This part closes the outer side of a box-shaped tower that carries a drive wheel and its motor on an indoor robot. Heights are from the deck that it stands on; distances are from the inner face of the tower's front plate.

- Front and back plates stand 51 mm apart. Each has 3.4 mm holes at heights 57 and 125 mm.
- The deck has 3.4 mm holes at 5 and 46.5 mm.
- A shelf rests on top at height 135 mm, with a countersunk M3 hole at 26 mm.
- All these holes lie in one plane, 3 mm inside the tower's outer face.
- A motor 26 mm in diameter passes through from outside, its axis at 24 mm and height 19 mm.
- The wheel's overhang pulls the part upward off the deck with up to 150 N.
- Dry indoor use. Two are needed a year.

Every neighbour meets this part at an edge, and all the screws lie in one plane. A flat plate with threads in its edges therefore does the whole job. I use 6 mm 6061-T6: an M3 thread along its middle keeps 1.5 mm of metal on each side. The outline is 51 × 135 mm, laser cut, then drilled and tapped 8 mm deep.

The lower window is 33 × 46.5 mm. It clears the motor by 2 mm in front and 1.5 mm below. An upper window, 33 × 52 mm, saves weight. Between them a 12 mm bar takes the screws at height 57 mm, whose holes are deeper than the 9 mm rims.

The rims carry the wheel's pull. Half of 150 N on 9 × 6 mm, less the screw hole, is 75 N on 47 mm², or 1.6 MPa. Window corners have a 7 mm radius. The plate is symmetrical through its thickness, so one drawing serves both towers.

CAD program (FreeCAD, mm):

```python
"""Tower side. The motor passes through its lower window.

x runs from front to back, with the front plate's inner face at x = -136; y is the height, with the deck at y = 93.
So FRONT points down here, and BACK up. The plate's middle plane is z = 0.
"""

import FreeCAD as App
import Part
from FreeCAD import Vector

SIDES = (-1, 1)
PITCH = {2.5: 0.45, 3: 0.5, 4: 0.7, 8: 1.25}  # ISO 261, coarse
DECK_T = 3
LOWER_Z = 93
SHELF_Z = 231
WALL = 6
TOWER_FRONT = -142
TOWER_BACK = -79
TOWER_TOP = SHELF_Z - DECK_T
TOWER_BAR = 150
TOWER_RAIL = 218
TOWER_SIDE_Y = -110
TOWER_SIDE_FEET = (-131, -89.5)
EDGE_TAP, WINDOW_R, WINDOW_RIM = 8, 7, 9
UPPER_WINDOW, LOWER_WINDOW_TOP = (156, 208), 144
UP = Vector(0, 0, 1)
FRONT = Vector(0, -1, 0)
BACK = Vector(0, 1, 0)


def on(point, normal):
    """A place on a face, with z out of that face."""
    return App.Placement(Vector(*point), App.Rotation(UP, normal))


def panel(x0, x1, y0, y1, r):
    box = Part.makeBox(x1 - x0, y1 - y0, WALL, Vector(x0, y0, -WALL / 2))
    if r:
        box = box.makeFillet(r, [e for e in box.Edges if e.BoundBox.ZLength > WALL / 2])
    return box


def tapped(size, depth):
    """A blind tapped hole: the thread, three more pitches of tap drill, and the drill's point."""
    core, floor = size - PITCH[size], -depth - 3 * PITCH[size]
    thread = Part.makeCylinder(size / 2, depth, Vector(0, 0, -depth))
    drill = Part.makeCylinder(core / 2, -depth - floor, Vector(0, 0, floor))
    point = Part.makeCone(core / 2, 0, 0.3 * core, Vector(0, 0, floor), -UP)
    return thread.multiFuse([drill, point])


def holes(part, tool, places):
    """Sinks the tool into the part at each place."""
    return part.cut([tool.transformed(place.toMatrix()) for place in places])


TOWER_INNER = (TOWER_FRONT + WALL, TOWER_BACK - WALL)
SIDE_WINDOW = (TOWER_INNER[0] + WINDOW_RIM, TOWER_INNER[1] - WINDOW_RIM)


def tower_edge_taps():
    return [on((y, z, 0), Vector(side, 0, 0)) for y, side in zip(TOWER_INNER, SIDES) for z in (TOWER_BAR, TOWER_RAIL)]


plate = panel(*TOWER_INNER, LOWER_Z, TOWER_TOP, 0)
plate = plate.cut(panel(*SIDE_WINDOW, 97.5, LOWER_WINDOW_TOP, WINDOW_R))
plate = plate.cut(panel(*SIDE_WINDOW, *UPPER_WINDOW, WINDOW_R))
plate = holes(plate, tapped(3, EDGE_TAP), tower_edge_taps() + [on((TOWER_SIDE_Y, TOWER_TOP, 0), BACK)] + [on((y, LOWER_Z, 0), FRONT) for y in TOWER_SIDE_FEET])

result = plate
Part.show(result)
```
